We need the running surface for the front caster roller of a small household robot that drives on hard floors at 0.24 m/s. We build 50,000 robots a year, with one roller each.

All sizes are from the middle of the roller's axis, which runs level 11 mm above the floor. The surface sits on the rim of an acetal core. The rim is 20 mm long and measures 14 mm across near the middle and falls to 13.76 mm at the ends. Round its middle runs a ridge 0.7 mm high, 2.8 mm wide on top and 3.2 mm at its foot.

The fork's pocket leaves a radius of 11.8 mm at the middle and 9.8 mm at the core's ends. A stem head comes within 11.4 mm of the axis near the middle.

The roller trails 6 mm behind an upright swivel and must let it turn easily. At worst it carries the whole robot, 16 N. It must run quietly, leave floors unscratched and stay on its core among hair and grit.

A quiet roller that spares the floor calls for a soft surface, so I choose TPE, injection moulded over the acetal core. TPE doesn't bond reliably to acetal. The tyre therefore closes round the core's ridge, which stops it from creeping sideways. Against rotation it has only its grip on the core, and a free-running roller asks for little more.

The axis height sets the radius at the middle to 11 mm, which leaves 0.4 mm to the stem head. From there the surface falls in one arc to 8.8 mm at both ends. On a hard floor this barrel touches mainly at its middle, so it scrubs less than a cylinder when the caster swivels. It also keeps 1 mm from the pocket at the ends, and lets the mould part at the crown without a slide.

The TPE is 3.3 mm thick over the ridge and 1.9 mm at the ends. The tyre is as long as the core's rim, 20 mm, so no soft edge overhangs to catch on the fork.

CAD program (FreeCAD, mm):

```python
"""Roller tyre. The origin is the middle of the roller's axis, which runs level in the robot but stands upright here, along Z."""

import FreeCAD as App
import Part
from FreeCAD import Vector

ROLLER_D = 22
ROLLER_W = 20
CORE_D = 14
CORE_RIM = [(CORE_D / 2 - 0.12, -ROLLER_W / 2), (CORE_D / 2, -1.6), (CORE_D / 2 + 0.7, -1.4), (CORE_D / 2 + 0.7, 1.4), (CORE_D / 2, 1.6), (CORE_D / 2 - 0.12, ROLLER_W / 2)]

half = ROLLER_W / 2
bottom = Vector(8.8, 0, -half)
top = Vector(8.8, 0, half)
crown = Part.Arc(bottom, Vector(ROLLER_D / 2, 0, 0), top).toShape()
rim = Part.makePolygon([top] + [Vector(x, 0, z) for x, z in CORE_RIM[::-1]] + [bottom])
profile = Part.Face(Part.Wire([crown] + rim.Edges))
tyre = profile.revolve(Vector(0, 0, 0), Vector(0, 0, 1), 360)

result = tyre
Part.show(result)
```
